Between two sliding bodies of a night vision binocular, this part carries about 40 mA at 3 V to a flat gold-plated track 2 mm wide, and also presses the bodies apart to take up play. It stands on a plastic face with two studs, 1 mm across, 0.9 high and 19.2 mm apart; the track lies 1.6 mm above that face, and between 1.25 and 1.95 mm as the binocular tilts. The push should stay between 0.8 and 2.2 N throughout, with strokes of up to 27 mm. Two of these lie side by side at 3.4 mm centres without touching, and a thin lead must be soldered to each. We use 12,000 a year, in damp air.

A bow of spring strip gives contact and push in one piece. I stamp it from 301 stainless, 0.2 mm thick and 2.8 wide, which leaves 0.6 mm to its neighbour. Hard gold over nickel keeps the contact clean and lets solder take.

The bow is about 21 mm long and 1.6 mm high as fitted; free, it stands 0.9 mm higher. As a beam on two ends it pushes with 48EI × 0.9/L³ = 1.5 N, and with 0.9 to 2.1 N over the tilt. Bending peaks near 650 MPa, which hard-rolled 301 springs back from.

Its ends must slide as it flattens, so each has an open notch, 1.1 mm wide, that straddles a stud instead of being fixed. A 0.3 mm slit, 15.6 mm long, parts the crown into two fingers. They touch the track independently, so one speck of dirt doesn't break the circuit.

The part in CadQuery (millimetres):

```python
"""Wiper. Lies along y, with its ends on z = 0 and its crown up."""

import math
import cadquery as cq

WIPER_W = 2.8
WIPER_T = 0.2
WIPER_H = 1.6
WIPER_R = 3
WIPER_SLOPE = 7.8
WIPER_LEG = (WIPER_H - WIPER_T - WIPER_R * (1 - math.cos(math.radians(WIPER_SLOPE)))) / math.sin(math.radians(WIPER_SLOPE))
SLIT_W = 0.3
SLIT_L = 15.6
STUD_D = 1
NOTCH_L = 1.6


def leg_point(radius, distance):
    """(y, z) on the +y leg, at a distance from the end of the crown arc of this radius."""
    slope = math.radians(WIPER_SLOPE)
    return (
        radius * math.sin(slope) + distance * math.cos(slope),
        WIPER_H - WIPER_T - WIPER_R + radius * math.cos(slope) - distance * math.sin(slope),
    )


top_y, top_z = leg_point(WIPER_R + WIPER_T, 0)
top_end_y, top_end_z = leg_point(WIPER_R + WIPER_T, WIPER_LEG)
under_y, under_z = leg_point(WIPER_R, 0)
under_end_y, under_end_z = leg_point(WIPER_R, WIPER_LEG)
end_y, end_z = leg_point(WIPER_R + WIPER_T / 2, WIPER_LEG)

wiper = (
    cq.Workplane("YZ")
    .moveTo(-top_end_y, top_end_z)
    .lineTo(-top_y, top_z)
    .threePointArc((0, WIPER_H), (top_y, top_z))
    .lineTo(top_end_y, top_end_z)
    .lineTo(under_end_y, under_end_z)
    .lineTo(under_y, under_z)
    .threePointArc((0, WIPER_H - WIPER_T), (-under_y, under_z))
    .lineTo(-under_end_y, under_end_z)
    .close()
    .extrude(WIPER_W / 2, both=True)
)

notch = (
    cq.Workplane("XY")
    .box(STUD_D + 0.1, 2 * NOTCH_L, 1)
    .rotate((0, 0, 0), (1, 0, 0), WIPER_SLOPE)
    .translate((0, -end_y, end_z))
)
slit = cq.Workplane("XY").slot2D(SLIT_L, SLIT_W, 90).extrude(WIPER_H)

result = (
    wiper
    .cut(notch)
    .cut(notch.rotate((0, 0, 0), (0, 0, 1), 180))
    .cut(slit)
)
```
